The encoder at the rear of a servo motor needs a base that places its sensor carrier about the shaft and seals against the motor and the cover. Datum: the motor's rear face; angles seen from the rear.

- Motor: pilot 46 mm, 2.5 high; M4 threads on a 56 circle from 30°, 120° apart; a 3 mm dowel, 3 high, at radius 31 and 0°.
- A turning hub, 14 mm across, passes through.
- The carrier stands on a plane 7 mm from the datum and is 65.4 across. It takes M3 screws on a 58 circle from 90°, 120° apart, and two 3 mm dowels on that circle at 60° and 240°.
- Cover: on the same plane, bore 73 mm, 6 deep; four M3 screws on a 90 circle from 58°.
- The cover's connector neck passes outside the base at 270°, from 44.5 mm off the axis.
- IP65, 5,000 a year.

Motor pilot, sensor and cover must share one axis. I die cast the base in A380 and turn its recess and ring, so that the casting only has to be near size. An outline 82 mm square, with its corners cut to 100 mm, surrounds the cover screws. A flat 44 mm from the axis makes way for the connector neck.

The front recess takes the 46 mm pilot. The M4 screws are countersunk, because the carrier lies over them. The 7 mm plate gives the M3 threads their length.

A ring 5 mm high, 67 mm inside and 73 mm outside, surrounds the carrier and centres the cover. Its groove, 70.7 mm across, holds an O-ring; a second O-ring lies in a groove 1.15 mm deep in the front face. Both squeeze 1.5 mm cord by about 23%. The carrier's dowels are pressed 4 mm deep into reamed holes, and an 18 mm hole clears the hub by 2 mm.

The part in build123d (millimetres):

```python
"""Encoder base. The motor's rear face lies at z = 128.5, and z runs rearward."""

from math import cos, radians, sin, tan
from build123d import *

BRACKET_REAR = 128.5
BASE_REAR = 135.5
COVER_REAR = 172
SQUARE = 130
TIE_ANGLE = 32
SPARE_ANGLE = 90 - TIE_ANGLE
DRAFT = 1
STOCK = 0.5  # machining stock on the castings
LEAD_IN = 0.5
BLEND = 0.8  # inside corners of castings and mouldings
BORE_D = 120
DOWEL_D = 3
DOWEL_L = 8
DOWEL_DEEP = 5
DOWEL_TIGHT_HOLE = (DOWEL_D - 0.02, DOWEL_DEEP)
DOWEL_FREE_HOLE = (DOWEL_D + 0.1, DOWEL_L - DOWEL_DEEP + 0.3)
REAM_DRILL = (2.8, 0.6)  # diameter, and how much deeper than the reamer
BASE_D = 100
COVER_FLANGE = 82  # across the flats of cover and base
COVER_PCD = 90
BASE_FLAT = 44  # leaves room for the cover's neck
BASE_PILOT = (46, 2.5)
BASE_SCREW_PCD = 56
BASE_SCREW_ANGLE = 30
BASE_HOLE_D = 18
BASE_RING = (67, 73, 5)
BASE_GROOVE = (70.7, 2.1, 1.2)  # diameter, width, from the joint face
FACE_GROOVE = (73.5, 2, 1.15)  # mean diameter, width, depth
BASE_DOWEL = (31, 0)  # radius, angle
CARRIER_PCD = 58
CARRIER_ANGLE = 90
BOARD_DOWEL = (20, 60)  # two dowels in the base locate carrier and board: length, angle
BOARD_DOWEL_HOLE = (DOWEL_TIGHT_HOLE[0], 4)
CLEAR = {3: 3.4, 4: 4.5}
SINK_D = {3: 6.72, 4: 8.96}


def polar(r, angle):
    return r * cos(radians(angle)), r * sin(radians(angle))


def circle_of(d, count, start):
    return [polar(d / 2, start + 360 * k / count) for k in range(count)]


def slope(length, angle=DRAFT):
    return length * tan(radians(angle))


def section(points):
    """A half section through the axis, from (radius, z) corners."""
    with BuildSketch(Plane.XZ) as sketch:
        Polygon(*points, align=None)
    return sketch.sketch


def inside_of(profile):
    """The room inside a bored profile."""
    return section([(0, profile[0][1]), *profile, (0, profile[-1][1])])


def outside_of(profile, z):
    """The metal outside a turned profile, as far as the plane z."""
    return section([*profile, (SQUARE, profile[-1][1]), (SQUARE, z), (profile[0][0], z)])


def ring_section(inner_d, outer_d, z0, z1):
    return section([(inner_d / 2, z0), (outer_d / 2, z0), (outer_d / 2, z1), (inner_d / 2, z1)])


def facing_rear(z):
    return Plane.XY.offset(z)


def facing_front(z):
    return Plane(origin=(0, 0, z), x_dir=(1, 0, 0), z_dir=(0, 0, -1))


def on_front(z, points):
    return [Pos(x, y, 0) * facing_front(z).location for x, y in points]


def on_rear(z, points):
    return [Pos(x, y, z) for x, y in points]


def hole_tool(profile):
    """A hole below z = 0, from (radius, depth) corners."""
    with BuildPart() as hole:
        revolve(inside_of([(r, -depth) for r, depth in profile]), Axis.Z)
    return hole.part


def drilled(d, depth):
    return hole_tool([(d / 2, 0), (d / 2, depth)])


def reamed(d, depth):
    return hole_tool([(d / 2, 0), (d / 2, depth), (REAM_DRILL[0] / 2, depth), (REAM_DRILL[0] / 2, depth + REAM_DRILL[1])])


def countersunk(d, depth):
    return hole_tool([(SINK_D[d] / 2, 0), (CLEAR[d] / 2, (SINK_D[d] - CLEAR[d]) / 2), (CLEAR[d] / 2, depth)])


def cut(tool, places):
    with Locations(*places):
        add(tool, mode=Mode.SUBTRACT)


def inside_corners(part):
    """The sharp edges at which two faces meet in a hollow angle."""
    faces_at, corners = {}, ShapeList()
    for face in part.faces():
        for edge in face.edges():
            faces_at.setdefault(edge, []).append(face)
    for edge, faces in faces_at.items():
        a, b = faces[0].normal_at(edge @ 0.5), faces[-1].normal_at(edge @ 0.5)
        if a.dot(b) < 0.6 and a.cross(b).dot(edge % 0.5) < 0:
            corners.append(edge)
    return corners


BASE_HOLES = circle_of(BASE_SCREW_PCD, 3, BASE_SCREW_ANGLE)
BASE_DOWEL_HOLE = [polar(*BASE_DOWEL)]
CARRIER_HOLES = circle_of(CARRIER_PCD, 3, CARRIER_ANGLE)
BOARD_DOWEL_HOLES = circle_of(CARRIER_PCD, 2, BOARD_DOWEL[1])
COVER_HOLES = circle_of(COVER_PCD, 4, SPARE_ANGLE)
DOWEL_FREE = reamed(*DOWEL_FREE_HOLE)


def recess(face, way, depth, d=BORE_D, lead_in=1):
    """Bored profile of a seat, from its mouth inward."""
    return [(d / 2 + lead_in / 2, face), (d / 2, face + way * lead_in), (d / 2, face + way * depth)]


def pilot(d, face, end):
    """Turned profile of a small pilot, from its end to the face that it stands on."""
    way = 1 if end > face else -1
    return [(d / 2 - 0.02 - LEAD_IN, end), (d / 2 - 0.02, end - way * LEAD_IN), (d / 2 - 0.02, face)]


BASE_RING_END = BASE_REAR + BASE_RING[2]
BASE_RING_PROFILE = pilot(BASE_RING[1], BASE_REAR, BASE_RING_END)
BASE_GROOVE_Z = (BASE_REAR + BASE_GROOVE[2], BASE_REAR + BASE_GROOVE[2] + BASE_GROOVE[1])
BASE_FRONT_BORE = recess(BRACKET_REAR, 1, BASE_PILOT[1] + 0.5, BASE_PILOT[0], 0.6)
BASE_REAR_BORE = recess(BASE_RING_END, -1, BASE_RING[2], BASE_RING[0], 0.6)


def encoder_base_casting():
    front, rear, r = BRACKET_REAR - STOCK, BASE_REAR + STOCK, BASE_D / 2
    seat, inner, outer = BASE_PILOT[0] / 2 - STOCK, BASE_RING[0] / 2 - STOCK, BASE_RING[1] / 2 + STOCK
    with BuildPart() as part:
        revolve(section([
            (seat, front), (r, front), (r - 0.2, rear), (outer + 0.2, rear), (outer, BASE_RING_END), (inner, BASE_RING_END),
            (inner - 0.2, rear), (BASE_HOLE_D / 2 + 0.3, rear), (BASE_HOLE_D / 2, front + 3), (seat - 0.2, front + 3)]), Axis.Z)
        with BuildSketch(facing_rear(front)):
            Rectangle(COVER_FLANGE, COVER_FLANGE, rotation=SPARE_ANGLE - 45)
        extrude(amount=BASE_RING_END - front, taper=1.5, mode=Mode.INTERSECT)
        split(bisect_by=Plane(origin=(0, -BASE_FLAT, front), z_dir=(0, 1, -slope(1, 2))))
        fillet(inside_corners(part.part), BLEND)
    return part.part


mean, width, depth = FACE_GROOVE
thick = BASE_REAR - BRACKET_REAR
with BuildPart() as part:
    add(encoder_base_casting())
    split(bisect_by=facing_rear(BRACKET_REAR))
    revolve(outside_of(BASE_RING_PROFILE, COVER_REAR), Axis.Z, mode=Mode.SUBTRACT)
    revolve(inside_of(BASE_FRONT_BORE), Axis.Z, mode=Mode.SUBTRACT)
    revolve(inside_of(BASE_REAR_BORE), Axis.Z, mode=Mode.SUBTRACT)
    revolve(ring_section(BASE_GROOVE[0], BASE_D, *BASE_GROOVE_Z), Axis.Z, mode=Mode.SUBTRACT)
    revolve(ring_section(mean - width, mean + width, BRACKET_REAR, BRACKET_REAR + depth), Axis.Z, mode=Mode.SUBTRACT)
    cut(countersunk(4, thick), on_rear(BASE_REAR, BASE_HOLES))
    cut(drilled(3, thick), on_rear(BASE_REAR, CARRIER_HOLES + COVER_HOLES))  # M3
    cut(DOWEL_FREE, on_front(BRACKET_REAR, BASE_DOWEL_HOLE))
    cut(reamed(*BOARD_DOWEL_HOLE), on_rear(BASE_REAR, BOARD_DOWEL_HOLES))

result = part.part
```
